- Carries a gear-tooth encoder head beside the wheel on a lathe spindle, and lets the fitter set the air gap to 0.2 mm.
- Datums: the spindle's axis, and the rear face of the fixed bearing cap.
- Cap: 8 mm thick, with two M5 threads 65 mm to the side of the axis, 23 mm above and below it.
- Wheel: 103.2 mm across, turning. Its index track lies 5 to 10 mm behind the cap's face, its teeth 10 to 14 mm.
- Head: 24 mm radially, 36 wide, 12 thick, 30 g. It reads inward, toward the axis. Two M4 clearance holes stand 12 mm to each side of its middle, 13.2 mm from the sensing face.
- Room: a fixed wall, 158 mm inside diameter, surrounds the cap to 6 mm behind its face.
- Under a guard, with vibration but hardly any load. Make 500 a year.

The head must sit level with track and teeth, and its gap must be adjustable. A flat S235 plate, 5 thick, does the first: it brings the head's mounting face exactly to the start of the index track. It also gives the M4 threads enough depth, since a 16 mm screw through the 12 mm head engages 4 and stays off the cap.

Two slots, 7.5 × 5.5, lie radially and let the plate slide on its M5 screws while the gap is set.

The outline is 18 × 62. Square corners would reach √(74² + 31²) = 80.2 from the axis and hit the wall at 79. With a radius of 8 they reach 77.9. These corners are concentric with the slot ends, so 5.25 of steel remains all round. The inner edge stays 4.4 from the wheel, and only the head reaches closer.

Laser cutting needs no die at 500 a year; a jig places the threads.

CAD program (OpenSCAD, mm):

```openscad
// Encoder plate. The origin is its middle, 65 to the side of the spindle's axis, on the cap's rear face;
// x runs radially, y up and z to the rear.

$fn = 96;

clear_5 = 5.5;
head_screw_y = 12;
plate_size = [18, 62, 5];
plate_corner = 8;
plate_play = 2;
plate_screw_y = 23;

eps = 0.01;

module rounded_rectangle(size, r) {
    hull()
        for (x = [-1, 1], y = [-1, 1])
            translate([x * (size[0] / 2 - r), y * (size[1] / 2 - r)])
                circle(r);
}

module slot(length, width) {
    hull()
        for (x = [-1, 1])
            translate([x * (length - width) / 2, 0])
                circle(d = width);
}

difference() {
    linear_extrude(plate_size[2])
        difference() {
            rounded_rectangle(plate_size, plate_corner);
            for (y = [-1, 1])
                translate([0, y * plate_screw_y])
                    slot(clear_5 + plate_play, clear_5);  // to set the head's gap
        }
    for (y = [-1, 1])
        translate([0, y * head_screw_y, -eps])
            cylinder(h = plate_size[2] + 2 * eps, r = 4 / 2);
}
```
